Up to three lithium packs, each 65 x 206 mm on its base and 2.5 kg, ride side by side in a tracked vehicle's sheet-metal tray and need a soft, non-scratching bed. The tray's floor is 201 mm along the row of packs and 230 mm across it; from its centre, strap slots of 26 x 4 mm lie at 33.25 and 92 mm either way along the row and 55 mm either way across, with their long side across, and must stay usable. Supply is 300 a year.

The packs press very lightly, 24.5 N on 65 x 206 mm or about 2 kPa, so soft foam can carry them and still give under a jolt. I use a 3 mm sheet, which also keeps the packs' wrapping off bare metal edges.

The pad is 196 x 206 mm. That supports three packs along nearly the whole row and over their full length, and leaves 2.5 mm at each end of the tray, so it drops in without curling up. The corners have a 4 mm radius.

Eight slots match those in the tray, so straps pass straight through. A steel-rule die cuts outline and slots in one stroke, which keeps them in register in a material too soft to machine.

CAD program (OpenSCAD, mm):

```openscad
// Battery pad. x runs along the row of packs; the centre of the tray's floor lies at x = -99, y = 0, z = 0.

$fn = 96;
eps = 0.01;

BAY_L = 200;
PACK = [65, 206, 91];
PACK_X = -99;
PAD_T = 3;
STRAP_Y = 55;
STRAP_W = 20;
STRAP_T = 1.5;
PAD = [BAY_L - 4, PACK[1]];
PAD_R = 4;
STRAP_SLOT = [STRAP_W + 6, 4];
STRAP_SLOTS = [
    for (dx = [-92, -(PACK[0] + STRAP_T) / 2, (PACK[0] + STRAP_T) / 2, 92], y = [-STRAP_Y, STRAP_Y])
        [PACK_X + dx, y]
];

module strap_slots() {
    for (p = STRAP_SLOTS)
        translate(p)
            hull()
                for (s = [-1, 1])
                    translate([0, s * (STRAP_SLOT[0] - STRAP_SLOT[1]) / 2])
                        circle(d = STRAP_SLOT[1]);
}

module pad() {
    difference() {
        linear_extrude(PAD_T)
            translate([PACK_X, 0])
                offset(r = PAD_R)
                    square([PAD[0] - 2 * PAD_R, PAD[1] - 2 * PAD_R], center = true);
        translate([0, 0, -eps])
            linear_extrude(PAD_T + 2 * eps)
                strap_slots();
    }
}

pad();
```
